We need the piece that joins a robot arm to the post of its cart, 300 a year.

Datum: the centre of the arm's foot, x downhill, y sideways. The foot is round, 140 mm across, with four M8 threads at x ±26, y ±52 and two 6 mm dowels at y ±59. Its screws come from below.

The post is an 80 × 80 × 5 mm steel tube with inner corners of 5 mm radius, cut so that your piece leans 40° from level. Its axis meets your underside at x = 0.5. The post must be located before it is joined for good.

A plastic cap above is held by two M4 screws at y ±92. Three arm cables, with plugs up to 10 mm across, pass through the middle into the post.

The arm brings up to 200 N m of tilting moment, from any side. Indoor use.

The tilting moment has to pass from four screws into a tube, so I use a flat 15 mm plate of S235, which welds to the post. It is laser-cut, and its bolt, dowel and tapped holes are drilled in one set-up, so the foot's pattern stays true to the dowels.

The disc is 150 mm across. The slanted tube end covers 80 × 104 mm, whose corners lie 66 mm from the centre, which leaves a ledge for the weld. The M8 holes lie 12 mm outside the tube's walls, so the screw heads stay reachable from below. With the foot tilting about its edge, the farthest screws take about 0.9 kN each, little for M8.

Two reamed holes at x 41.3, y ±31.3 take dowels that stand in the tube's inner corners and place it for welding. Two 20 mm wide ears reach out to the cap's M4 threads, with 8 mm fillets at their roots. A 50 mm hole passes the cables.

The model, in OpenSCAD:

```openscad
// Arm plate. z = 0 is its underside, 15 mm below the centre of the arm's foot; x runs downhill, y sideways.

$fn = 96;
eps = 0.5;

TILT = 40;  // the plate's lean from level, in degrees
TOP_Y = -10;  // in the cart's frame: a point on the arm's axis, 40 above its foot
FOOT_Z = -40;
FOOT_BOLTS = [52, 104];
CAP_SCREW_X = 92;
POST_Y = 25;
ARM_PLATE_D = 150;
ARM_PLATE_T = 15;
CLEAR_M8 = 9;
CAP_SCREW_D = 4;
DOWEL_D = 6;
DOWEL_DEPTH = 8;
FOOT_DOWEL_PCD = 118;
BORE_D = 50;
SLOT_W = 20;
SLOT_L = 2 * CAP_SCREW_X + 13;
FILLET_R = 8;

POST_CORNER = 31.3;
ARM_PLATE_Y = TOP_Y + (ARM_PLATE_T - FOOT_Z) * sin(TILT);
PLATE_DOWEL_X = (ARM_PLATE_Y - POST_Y + POST_CORNER) / cos(TILT);

module through_hole(d) {
    translate([0, 0, -eps])
        cylinder(d = d, h = ARM_PLATE_T + 2 * eps);
}

// A blind hole down from the top face, with a conical bottom
module blind_hole(d, depth) {
    translate([0, 0, ARM_PLATE_T])
        rotate_extrude()
            polygon([[0, eps], [d / 2, eps], [d / 2, -depth], [0, -depth - 0.2 * d]]);
}

module outline() {
    difference() {
        offset(r = -FILLET_R) offset(delta = FILLET_R)
            union() {
                circle(d = ARM_PLATE_D, $fn = 240);
                hull()
                    for (side = [-1, 1])
                        translate([0, side * (SLOT_L - SLOT_W) / 2])
                            circle(d = SLOT_W);
            }
        circle(d = BORE_D, $fn = 144);
    }
}

module arm_plate_holes() {
    // foot screws
    for (x = [-1, 1], y = [-1, 1])
        translate([x * FOOT_BOLTS[0] / 2, y * FOOT_BOLTS[1] / 2, 0])
            through_hole(CLEAR_M8);

    for (side = [-1, 1]) {
        // foot dowels
        translate([0, side * FOOT_DOWEL_PCD / 2, 0])
            blind_hole(DOWEL_D, DOWEL_DEPTH);

        // cap screws, M4 threads
        translate([0, side * CAP_SCREW_X, 0])
            through_hole(CAP_SCREW_D);

        // plate dowels
        translate([PLATE_DOWEL_X, side * POST_CORNER, 0])
            through_hole(DOWEL_D);
    }
}

module arm_plate() {
    difference() {
        linear_extrude(height = ARM_PLATE_T)
            outline();
        arm_plate_holes();
    }
}

arm_plate();
```
